When a robot joint loses power, a pin catches a steel star on the motor's shaft, and the star must then slip instead of stopping dead. Two of these washers, one on each face of the star, turn with the shaft and make the friction: it must hold at least 1.5 N m and slip below 2.1. The shaft is 23.97 mm in diameter with two flats 22.8 mm apart. Between its shoulder and a nut there are 5 mm for the 2 mm star, both washers and a spring, which is 1 mm high when fitted and presses with 230 N. The star's disc is 38 mm across before its spokes begin. It runs dry, and 120 washers are used a year.

Slip torque is friction times force times mean radius, on two faces. For dry bronze on steel I take 0.25. With a 38 mm outside diameter, the full width of the star's disc, the mean radius is 15.5 mm: 2 × 0.25 × 230 × 0.0155 = 1.8 N m, in the middle of the band. The friction value is the uncertain part and has to be measured.

Phosphor bronze runs on steel without seizing when dry. The pressure is only 230/680 = 0.34 MPa.

The stack leaves 1 mm for each washer, so it is a flat laser-cut blank. The bore is 24.1 mm with flats 23.0 mm apart. It slides freely along the shaft under the spring but turns with it, which keeps the slip torque off the nut.

CAD program (FreeCAD, mm):

```python
"""Large friction washer."""

import FreeCAD as App
import Part
from FreeCAD import Vector

RUN = 0.05
SHAFT_FLAT = 0.6
FRICTION_T = 1

bearing_size = (25, 37, 7)
star_root = 19

hub_bore = bearing_size[0] / 2 - 0.5


def flatted_bore(play, flat_play):
    half_flat = hub_bore - SHAFT_FLAT + flat_play
    bore = Part.makeCylinder(hub_bore + play, FRICTION_T)
    flats = Part.makeBox(2 * star_root, 2 * half_flat, FRICTION_T, Vector(-star_root, -half_flat, 0))
    return bore.common(flats)


washer = Part.makeCylinder(star_root, FRICTION_T)

result = washer.cut(flatted_bore(RUN, 2 * RUN))
Part.show(result)
```
